Inside a spraying robot, spacers carry the upper deck over the liquid tank, and more of them carry the top cover over the upper deck. Both gaps are 192 mm, with four spacers in each.

The lower four stand on a 195 mm radius around a tank 370 mm across, and pass through 16 mm holes in a drip tray. Each end meets a 3 mm deck with a 6.6 mm hole; only the upper ends of the top four differ, where an M6 stud reaches in 6.5 mm. The upper deck and all it carries weigh about 9 kg. It also keeps the full tank from jumping in a van, which pulls each lower spacer with about 90 N; allow 70 N sideways. Splashes of disinfectant are likely. One design should serve all eight places, 16,000 pieces a year.

Since both gaps are equal, one plain bar fits everywhere: 192 mm of round 6061, sawn to length and tapped M6 at each end.

The tank and the tray set the diameter. At 14 mm the post clears the tank by 3 mm and the tray's hole by 1 mm all round. Round bar needs no turning to line up, which helps with eight of them to fit.

The threads are 18 mm deep. A 16 mm screw through a 3 mm deck engages 13 mm, over twice its diameter, which is what I want in aluminium; the 90 N pull is small for that. Sideways, 70 N on a post held at both ends gives 70 × 192/2 = 6.7 N m, about 26 MPa.

The bar is left bare. Splashes of chlorine may mark it, so that needs a soak test.

The part in CadQuery (millimetres):

```python
"""Post."""

import cadquery as cq

POST_D = 14
POST_L = 192
POST_THREAD = 18
POST_DRILL = 21


def spun(*corners):
    """An outline of (radius, z) revolved about z."""
    return cq.Workplane("XZ").polyline(corners).close().revolve(360, (0, 0), (0, 1))


def post_holes(length):
    """An M6 thread in each end."""
    hole = spun((0, -1), (3, -1), (3, POST_THREAD), (2.5, POST_THREAD), (2.5, POST_DRILL), (0, POST_DRILL + 1.5))
    return hole.union(hole.rotate((0, 0, 0), (1, 0, 0), 180).translate((0, 0, length)))


post = cq.Workplane("XY").circle(POST_D / 2).extrude(POST_L).cut(post_holes(POST_L))

result = post
```
